The far end of a finger's bellows must be closed, and its push handed to the glove's fingertip. Datum: the bellows' axis; z runs toward the fingertip, with z = 0 at the middle of the holder's place; sizes in mm.

- Neck: PVC, 10.5 outside, wall up to 1.5, coming from −z. The folds, 18 across, start at z = −4.
- Seat below: PVC, with a pocket 11.7 wide from z = −3.85 to 6.65, its floor 10.5 from the axis. The rim is 8.1 from the axis, 16 wide, and ends at z = 7.8.
- Push: 17 N toward +z, at up to 1.1 bar.
- It is the exposed end, near other fingers and objects, so no sharp corners.
- Room: up to z = 9, and 10 above the axis.
- 150,000 a year; both joints are permanent.

The cap is a plug, an anchor and a bumper in one PVC moulding, solvent-welded to neck and seat.

The neck enters a 10.6 mm socket, 3.2 mm deep, and butts on a shoulder. Behind that, a blind 7.5 mm bore ends in a wall at least 2.7 mm thick.

Tipping sizes the foot. The push acts 10.5 mm above the sole, about 180 N mm. The foot stands on two legs about 1.6 mm wide at the sole. At 10.4 mm long they see some 3 MPa, even if the pocket's walls do nothing; at 6 mm it would be about 9 MPa. The core between the legs avoids a thick section.

The end plate is 15 mm wide and rests on the seat's rim. It is 4 mm thick at the rim and slants back by 6° toward the top. The crown has 5 mm corners and a 1 mm rounded front edge, so it slides off what it meets ahead. Left square, the plate's back edge would stand up to 2.4 mm proud of the round collar, where a neighbouring finger can rub on it. It is rounded by 0.5 mm, except where it rests on the seat's rim, and the mould parts at the front of the rounding, at z = 4.3. Collar and foot run on to that plane. The rounding brings the plate's back face in to 7 mm from the axis at the sides, so a collar of 7.3 mm radius that ended there would leave a sharp step and an undercut of 0.3 mm.

The model, in FreeCAD:

```python
"""Tip cap. A collar with its pad, and a slanted end plate with a round crown. The bellows' axis is Z; +Y points down, to the seat."""

import math

import FreeCAD as App
import Part
from FreeCAD import Vector

CLOTH = 1.5  # orange laminate
WEBBING = 1
AXIS_DEPTH = 15  # from the skin to the bellows' axis
CREST_D, NECK_D = 18, 10.5
HOLDER_L, HOLDER_D, PAD_W, LIP = 7.6, 14.6, 9, 1.2
SOCKET_D, LIP_BORE = NECK_D + 0.1, 7.5  # a neck is solvent-welded by its moulded outside into a plain socket, and butts on the lip; its bore fits nothing
SEAT_TOP = CLOTH + 2 * WEBBING  # depth of the seats' sewn face; those of inlet and cap stand on one ply, and are higher by the other
SEAT_H = 3.4
SEAT_FLOOR = 1
FOOT_W = 11.6
END_FOOT_L = 10.4  # under tip cap and inlet, which take the bellows' thrust
CAP_L, CAP_W, CAP_SLANT = 11.6, 15, 6
CAP_BACK_ROUND = 0.5  # radius of the end plate's back edge, which a neighbouring finger can touch
CAP_PARTING = HOLDER_L / 2 + CAP_BACK_ROUND  # the mould parts at the front of that rounding
SOLE = AXIS_DEPTH - SEAT_TOP - SEAT_FLOOR  # from the axis to the foot's sole
SEAT_RIM = AXIS_DEPTH - SEAT_TOP - SEAT_H
RELIEF_W, RELIEF_TOP = FOOT_W - 4, HOLDER_D / 2 + 0.2  # the foot is cored out


def outline(corners, inset, z):
    """A closed wire through corners (x, y, radius), counterclockwise, drawn in by the inset. Rounded corners are square ones."""
    points = [Vector(x, y, z) for x, y, r in corners]
    turns = []
    for i, point in enumerate(points):
        back = (points[i - 1] - point).normalize()
        ahead = (points[(i + 1) % len(points)] - point).normalize()
        n1, n2 = Vector(back.y, -back.x, 0), Vector(-ahead.y, ahead.x, 0)
        corner = point + (n1 + n2) * (inset / (1 + n1.dot(n2)))
        radius = corners[i][2] - inset if corners[i][2] else 0
        middle = corner + (back + ahead) * (radius * (1 - math.sqrt(0.5)))
        turns.append((radius, corner + back * radius, middle, corner + ahead * radius))
    edges = []
    for i, (radius, start, middle, end) in enumerate(turns):
        if radius:
            edges.append(Part.Arc(start, middle, end).toShape())
        edges.append(Part.LineSegment(end, turns[(i + 1) % len(turns)][1]).toShape())
    return Part.Wire(edges)


def tapered(corners, z, length, taper):
    """A prism from z along Z, narrowing by the taper on each side."""
    inset = abs(length) * math.tan(math.radians(taper))
    return Part.makeLoft([outline(corners, 0, z), outline(corners, inset, z + length)], True, True)


def foot_outline():
    """The foot, with a lead-in on each side."""
    half = [
        (FOOT_W / 2, 3.6),
        (FOOT_W / 2, SOLE - 0.5),
        (FOOT_W / 2 - 0.4, SOLE),
        (RELIEF_W / 2, SOLE),
        (RELIEF_W / 2, RELIEF_TOP),
    ]
    return [(x, y, 0) for x, y in half] + [(-x, y, 0) for x, y in half[::-1]]


def holder(pad, z, length, taper):
    """The round collar and its pad, from z down."""
    end_r = HOLDER_D / 2 - length * math.tan(math.radians(taper))
    collar = Part.makeCone(end_r, HOLDER_D / 2, length, Vector(0, 0, z - length))
    collar.rotate(Vector(0, 0, 0), Vector(0, 0, 1), 90)  # the seam lies inside the foot
    low = -CREST_D / 2 + 0.4
    corners = [(-pad / 2, low, 0.6), (pad / 2, low, 0.6), (pad / 2, low + 4, 0.6), (-pad / 2, low + 4, 0.6)]
    return [collar, tapered(corners, z, -length, taper)]


SOCKET = [(LIP_BORE / 2, LIP / 2), (SOCKET_D / 2, LIP / 2), (SOCKET_D / 2 + 0.05, HOLDER_L / 2 - 0.5), (SOCKET_D / 2 + 0.55, HOLDER_L / 2 + 0.1)]


def socket_cut(way, floor):
    """The socket for a bellows' neck, and the lip's bore down to that floor."""
    return spun([(r, way * z) for r, z in [(LIP_BORE / 2 + 0.01 * floor, floor), *SOCKET]])


def spun(points):
    """A half outline (radius, length) turned about Z."""
    points = [(0, points[0][1]), *points, (0, points[-1][1])]
    profile = Part.makePolygon([Vector(r, 0, z) for r, z in points + points[:1]])
    return Part.Face(profile).revolve(Vector(0, 0, 0), Vector(0, 0, 1), 360)


plate = [
    (-CAP_W / 2, -CREST_D / 2, CAP_W / 3),
    (CAP_W / 2, -CREST_D / 2, CAP_W / 3),
    (CAP_W / 2, SEAT_RIM, 0),
    (-CAP_W / 2, SEAT_RIM, 0),
]
cap = tapered(plate, HOLDER_L / 2, CAP_L - HOLDER_L, 1)
above = Part.makeBox(40, 40, 10, Vector(-20, -20, 0))
above.Placement = App.Placement(Vector(0, SEAT_RIM, CAP_L - HOLDER_L / 2), App.Rotation(Vector(1, 0, 0), CAP_SLANT))
cap = cap.cut(above)

# round the front and the back, but not along the seat's rim
front = max(cap.Faces, key=lambda f: f.CenterOfMass.z)
cap = cap.makeFillet(1, sorted(front.Edges, key=lambda e: e.CenterOfMass.y)[:-1])
back = min(cap.Faces, key=lambda f: f.CenterOfMass.z)
cap = cap.makeFillet(CAP_BACK_ROUND, sorted(back.Edges, key=lambda e: e.CenterOfMass.y)[:-1])

# collar and foot start inside the plate, and leave no step behind its rounding
parts = holder(PAD_W - 2, CAP_PARTING, HOLDER_L + CAP_BACK_ROUND, 1)
for long in (END_FOOT_L - HOLDER_L - CAP_BACK_ROUND, -HOLDER_L - CAP_BACK_ROUND):
    parts.append(tapered(foot_outline(), CAP_PARTING, long, 0.5))
cap = cap.multiFuse(parts).removeSplitter()
cap = cap.cut(socket_cut(-1, -HOLDER_L / 2)).removeSplitter()

result = cap
Part.show(result)
```
